- Sits between a piston rod's shoulder and the piston of an air cylinder. It makes room for a ring magnet and ends the outward stroke.
- Datum: front face, toward the rod end; distances measured backward.
- Rod: 4.025 mm tail right through; its 5.96 mm shoulder bears on the front face.
- Magnet: 11.5 mm outside, 7.5 mm bore, 3 mm thick, brittle. Its rear face lies against the piston.
- Piston: flat front face at 4.7.
- Cylinder bore: 12 mm.
- The front face strikes a flat ring, 6.6 to 10.4 mm across, with 113 N and 0.022 J. Air arrives round the outside of that ring and must be able to push the piston back.
- 100,000 needed each year.

The thrust must pass through this piece and not through the magnet. Behind the flange stands a 7.3 mm hub 3.15 mm long, 0.15 mm more than the magnet's thickness. The piston therefore clamps on the hub, and the magnet lies free.

It is turned from 6061-T6 in one chucking, so hub, flange and bore run true, and then chromated. Aluminium doesn't shunt the magnet's field as steel would.

A front boss, 8 mm across and 0.5 mm high, is the stop. It meets the ring over 6.6 to 8 mm, or 16 mm², so 113 N gives 7 MPa. Round the boss the air has a 0.5 mm gap to act in.

The flange is 11.7 mm across and clears the bore by 0.15 mm a side. The 4 mm hole is a press fit on the tail, with 0.025 mm of interference to keep air from leaking along it.

CAD program (build123d, mm):

```python
"""Spacer."""

from build123d import *

EDGE = 0.3  # lead-in of bores and spigots
STOP_D = 8  # front boss that ends the outward stroke and lets the air in before the flange
SPACER_D, SPACER_BOSS, SPACER_FLANGE, SPACER_LENGTH = 11.7, 0.5, 1.55, 4.7
MAGNET_BORE = 7.5
MAGNET_PLAY = 0.2
TAIL_D = 4


def half_section(*points):
    """The section of a round piece about Z, from (diameter, z) points."""
    with BuildSketch(Plane.XZ) as section:
        with BuildLine():
            Polyline(*[(d / 2, z) for d, z in points], close=True)
        make_face()
    return section.sketch


hub = MAGNET_BORE - MAGNET_PLAY
with BuildPart() as spacer:
    revolve(half_section(
        (TAIL_D + 2 * EDGE, 0), (STOP_D, 0), (STOP_D, -SPACER_BOSS), (SPACER_D, -SPACER_BOSS), (SPACER_D, -SPACER_FLANGE),
        (hub, -SPACER_FLANGE), (hub, EDGE - SPACER_LENGTH), (hub - 2 * EDGE, -SPACER_LENGTH),
        (TAIL_D, -SPACER_LENGTH), (TAIL_D, -EDGE)), Axis.Z)

result = spacer.part
```
